We need the right half of a survey drone's body and tail boom, 100 a year, meeting its left half on the centre plane. With x measured aft from the spinner's tip and z up from the belly, it joins a round motor mount 33 mm across at x = 31, centred on z = 37, must clear equipment 62 mm wide under the wing near x = 350, and ends in a boom about 23 mm across at x = 1161; a wing with a 202 mm root chord lies in its top from x = 310 and z = 99.5, nose up by 2 degrees, a removable belly pan fills x = 155 to 560 below z = 49, and a detachable tail sits above z = 78 from x = 1083. A blade fuse of 19 x 5 mm is pulled out sideways at x = 262, z = 59.3, cooling air enters on top of the nose, antennas work from inside, and the tail loads the boom with 10 N at x = 1119.

At 100 a year a moulding tool 1.1 m long doesn't pay, and the antennas rule out a metal or carbon skin. I form the half from polycarbonate sheet in a hollow tool, which gives a true outside, and rout the openings afterwards.

Splitting on the centre plane keeps the draw to about 38 mm. The wall is 0.8 mm and thins to about 0.72 where the body is widest, under the wing. That is after forming: at x = 350 the sheet stretches from 98 mm to about 141 mm round the section, 1.44 times, and on the round boom π / 2 = 1.57 times. It must therefore start about 1.2 mm thick, which leaves 0.83 and 0.76 mm on average; how evenly it thins has to be measured on the first half. At x = 640 the tail's moment is 10 × 479 = 4.8 N m, and a ring of 24 mm radius sees 4,800 / (π × 24² × 0.8) = 3.3 MPa. Strength is ample there; stiffness across the big openings must come from what is bonded inside.

The pan's opening has a 0.5 mm seam all round. The fuse's slot is 20 x 6 mm, half a millimetre clear on each side. The air slot on the nose is 3 mm wide, half of it in this shell.

The two upper corners of the pan's opening and the corner of the tail's place each have a 2 mm relief hole centred on them. A router can't cut these three corners square, and polycarbonate would start to crack there. A plain 1 mm radius would suit the router, but seen from the side it would leave the tail's square corner, which lies 0.5 mm behind one edge and 0.18 mm above the other, only 1 - √(0.5² + 0.82²) = 0.04 mm of room. The holes take nothing from the gaps round pan and tail.

CAD program (FreeCAD, mm):

```python
"""Right shell."""

import math
import FreeCAD as App
import Part
from FreeCAD import Vector

WALL = 0.8
THINNING = 0.08  # of the shells along their widest line, where the sheet is drawn deepest
SKIN = 0.4
GLUE = 0.1  # bond line
RIM = 0.18  # bond line between the rims of two skins, and on the free side of a shell
POD = [
    (31, 19.5, 54.5, 17.5, 37, 0), (53, 14, 60, 22.5, 38, 0), (88, 9, 66, 27.5, 41, 0.01), (158, 3.5, 78, 33.5, 49, 0.04),
    (260, 0, 93.5, 37, 52, 0.06), (350, 4, 102, 37.5, 52, 0.06), (450, 16, 100, 33.5, 52, 0.06), (540, 26, 91.5, 27.5, 54, 0.04),
    (640, 35, 85, 23, 59.5, 0.01), (780, 45.5, 81, 17.5, 63, 0), (920, 53, 80, 13.5, 66.5, 0), (1040, 57.5, 81.5, 12, 69.5, 0),
    (1161, 60.5, 83.5, 11.5, 72, 0),
]
NOSE_X, BOOM_END = POD[0][0], POD[-1][0]
PAN_FROM, PAN_TO, PAN_Z, PAN_GAP = 155, 560, 49, 0.5  # the belly pan and the seam round it
RELIEF_D = 2  # holes centred on the corners of the pan's opening and the tail's place, against cracks
INLET_FROM, INLET_TO, INLET_W, INLET_R = 70, 90, 3, 8  # cooling slot on top of the nose
KEY_AT = (262, 32.5, 59.3)
KEY = (19, 12.3, 5)
KEY_PLAY = 0.5


class WING:
    """A lifting surface: two raked edges that curve in to the tip, and a section with one flat rear face."""

    span = 900
    chord = 202
    sweep = 0.1  # slope of the leading edge
    nose_round = 92  # how far it curves back by the tip
    rake = 0.085  # slope of the trailing edge
    tail_round = 87  # how far it curves forward by the tip
    bulge = 0.12  # depth of the other side, under the nose


FLAT_FROM, TIP_ANGLE = 0.5, 88  # section: share of the chord at which the flat face begins
WING_X, WING_Z, INCIDENCE = 310, 99.5, 2
WING_SCREW_Y = 10
SEAT_Z = 78
CARRIER_FROM = 1083
WING_PLACE = App.Placement(Vector(WING_X, 0, WING_Z), App.Rotation(Vector(0, 1, 0), INCIDENCE))


def cos(degrees):
    return math.cos(math.radians(degrees))


def steps(start, end, count):
    return [start + (end - start) * k / count for k in range(count + 1)]


def between(rows, x):
    """The other columns at x, on smooth curves through the rows."""

    def slope(k, i):
        pairs = [(a, b) for a, b in zip(rows, rows[1:]) if rows[k] in (a, b)]
        return sum((b[i] - a[i]) / (b[0] - a[0]) ** 2 for a, b in pairs) / sum(1 / (b[0] - a[0]) for a, b in pairs)

    k = min(max(sum(row[0] <= x for row in rows) - 1, 0), len(rows) - 2)
    a, b = rows[k], rows[k + 1]
    h = b[0] - a[0]
    t = (x - a[0]) / h
    return [(1 + 2 * t) * (1 - t) ** 2 * a[i] + t * (1 - t) ** 2 * h * slope(k, i) + t * t * (3 - 2 * t) * b[i] + t * t * (t - 1) * h * slope(k + 1, i) for i in range(1, len(a))]


def curve(points):
    spline = Part.BSplineCurve()
    spline.interpolate(Points=points, Parameters=[float(k) for k in range(len(points))])
    return spline.toShape()


def closed(*runs):
    """A wire of smooth runs of points and of single corners, joined by straight lines."""
    edges = []
    for a, b in zip(runs, runs[1:] + runs[:1]):
        if len(a) > 1:
            edges.append(curve(a))
        edges.append(Part.makeLine(a[-1], b[0]))
    return Part.Wire(edges)


def pod_row(x):
    """Bottom, top, half width, widest line and fullness at x."""
    return between(POD, x)


def pod_surface(x, angle):
    """The outside at x; the angle runs from the top (0) over the right side to the keel (180)."""
    low, high, half, mid, full = pod_row(x)
    s, c = cos(90 - angle), cos(angle)
    swell = 1 + 4 * full * s * s * c * c
    return Vector(x, half * s * swell, mid + (high - low) / 2 * c * swell + ((high + low) / 2 - mid) * c * c)


def pod_normal(x, angle):
    along = pod_surface(x + 0.1, angle) - pod_surface(x - 0.1, angle)
    return along.cross(pod_surface(x, angle + 0.1) - pod_surface(x, angle - 0.1)).normalize()


def pod_point(x, angle, inset=0):
    n = pod_normal(x, angle)
    return pod_surface(x, angle) - Vector(0, n.y, n.z) * (inset / (1 - n.x**2))


def pod_stations(start=NOSE_X, end=BOOM_END, count=56):
    return [start + (end - start) * (0.35 * t + 0.65 * t * t) for t in steps(0, 1, count)]


def pod_run(x, inset, start=0, end=180, thinning=0):
    drawn = (pod_row(x)[2] / max(row[3] for row in POD)) ** 3
    return [pod_point(x, angle, inset - thinning * drawn * cos(90 - angle) ** 12) for angle in steps(start, end, 18)]


def planform(p, y):
    """x of the leading and the trailing edge."""
    turn = 1 - math.sqrt(1 - (y / p.span * cos(90 - TIP_ANGLE)) ** 2)
    return p.sweep * y + p.nose_round * turn, p.chord + p.rake * y - p.tail_round * turn


def skin_point(p, y, u, out=0):
    """x and z of the lower skin's inside at the share u of the chord, or of what lies so far out from it."""
    (front, back), (tip_front, tip_back) = planform(p, y), planform(p, p.span)
    chord = back - front - SKIN
    size = chord - 0.75 * (tip_back - tip_front) * (y / p.span) ** 8
    v = math.sqrt(u)
    left = max(1 - u / FLAT_FROM, 0)
    z = -size * p.bulge * v * left**2
    rise = size * p.bulge * left * (1 - 5 * u / FLAT_FROM)
    length = math.hypot(2 * chord * v, rise)
    return front + SKIN + chord * u - out * rise / length, z - out * 2 * chord * v / length


def skin_run(p, y, out=0, start=0, end=1, count=16):
    return [skin_point(p, y, v * v, out) for v in steps(math.sqrt(start), math.sqrt(end), count)]


def at_span(y, run):
    return [Vector(x, y, z) for x, z in run]


def saddle_outline():
    """The opening in the shells that the wing lies in, seen from the side in the wing's frame."""
    gap, end = SKIN + 3 * GLUE, WING.chord + 2
    under = [(x - max(1.5 - x / 8, 0), z) for x, z in skin_run(WING, WING_SCREW_Y / 2, gap, 0.004, FLAT_FROM)]
    return under, [(end, -gap)], [(end + 12, 4)], [(end + 12, 30)], [(under[0][0] - 8, 30)], [(under[0][0] - 8, 6)]


def saddle_face():
    face = Part.Face(closed(*[at_span(0, run) for run in saddle_outline()]))
    return face.transformed(WING_PLACE.toMatrix())


def relief(x, z, start):
    """Three quarters of a relief hole round a corner, clockwise from the start angle."""
    r = RELIEF_D / 2
    return Part.Arc(*[Vector(x + r * cos(a), 0, z + r * cos(90 - a)) for a in (start, start - 135, start - 270)])


def pan_face():
    """The belly opening."""
    x1, x2, top = PAN_FROM - PAN_GAP, PAN_TO + PAN_GAP, PAN_Z + PAN_GAP
    front, rear = relief(x1, top, 270), relief(x2, top, 180)
    return Part.Face(Part.Wire([
        front.toShape(),
        Part.makeLine(front.EndPoint, rear.StartPoint),
        rear.toShape(),
        Part.makeLine(rear.EndPoint, Vector(x2, 0, top - 80)),
        Part.makeLine(Vector(x2, 0, top - 80), Vector(x1, 0, top - 80)),
        Part.makeLine(Vector(x1, 0, top - 80), front.StartPoint),
    ]))


def carrier_face():
    """The tail carrier's place."""
    x1, x2, top = CARRIER_FROM - PAN_GAP, CARRIER_FROM - PAN_GAP + 120, SEAT_Z + 20
    corner = relief(x1, SEAT_Z, 0)
    return Part.Face(Part.Wire([
        corner.toShape(),
        Part.makeLine(corner.EndPoint, Vector(x1, 0, top)),
        Part.makeLine(Vector(x1, 0, top), Vector(x2, 0, top)),
        Part.makeLine(Vector(x2, 0, top), Vector(x2, 0, SEAT_Z)),
        Part.makeLine(Vector(x2, 0, SEAT_Z), corner.StartPoint),
    ]))


def inlet_ends():
    """Centres of the cooling slot's two round ends, seen from the side."""
    return [Vector(x, 0, pod_row(x)[1] + INLET_R - 2) for x in (INLET_FROM, INLET_TO)]


def inlet_face():
    a, b = inlet_ends()
    along = (b - a).normalize() * INLET_R
    up = Vector(-along.z, 0, along.x)
    return Part.Face(Part.Wire([
        Part.makeLine(a + up, b + up),
        Part.Arc(b + up, b + along, b - up).toShape(),
        Part.makeLine(b - up, a - up),
        Part.Arc(a - up, a - along, a + up).toShape(),
    ]))


def half_shell():
    """The halves are bonded while they lie in their forming tools."""
    seams = [(x, math.degrees(RIM / 2 / pod_row(x)[2])) for x in pod_stations()]
    sections = [closed(pod_run(x, 0, a, 180 - a), pod_run(x, WALL, 180 - a, a, THINNING)) for x, a in seams]
    shell = Part.makeLoft(sections, True, False, False, 8)
    shell = shell.cut(saddle_face().extrude(Vector(0, 60, 0)))
    shell = shell.cut(pan_face().extrude(Vector(0, 60, 0)))
    shell = shell.cut(carrier_face().extrude(Vector(0, 60, 0)))
    return shell.cut(inlet_face().extrude(Vector(0, INLET_W / 2, 0)))


def key_slot():
    length, height = KEY[0] + 2 * KEY_PLAY, KEY[2] + 2 * KEY_PLAY
    slot = Part.makeBox(length, 60, height, Vector(KEY_AT[0] - length / 2, 0, KEY_AT[2] - height / 2))
    return slot.makeFillet(1.1, [e for e in slot.Edges if e.BoundBox.YLength > 1])


result = half_shell().cut(key_slot())
Part.show(result)
```
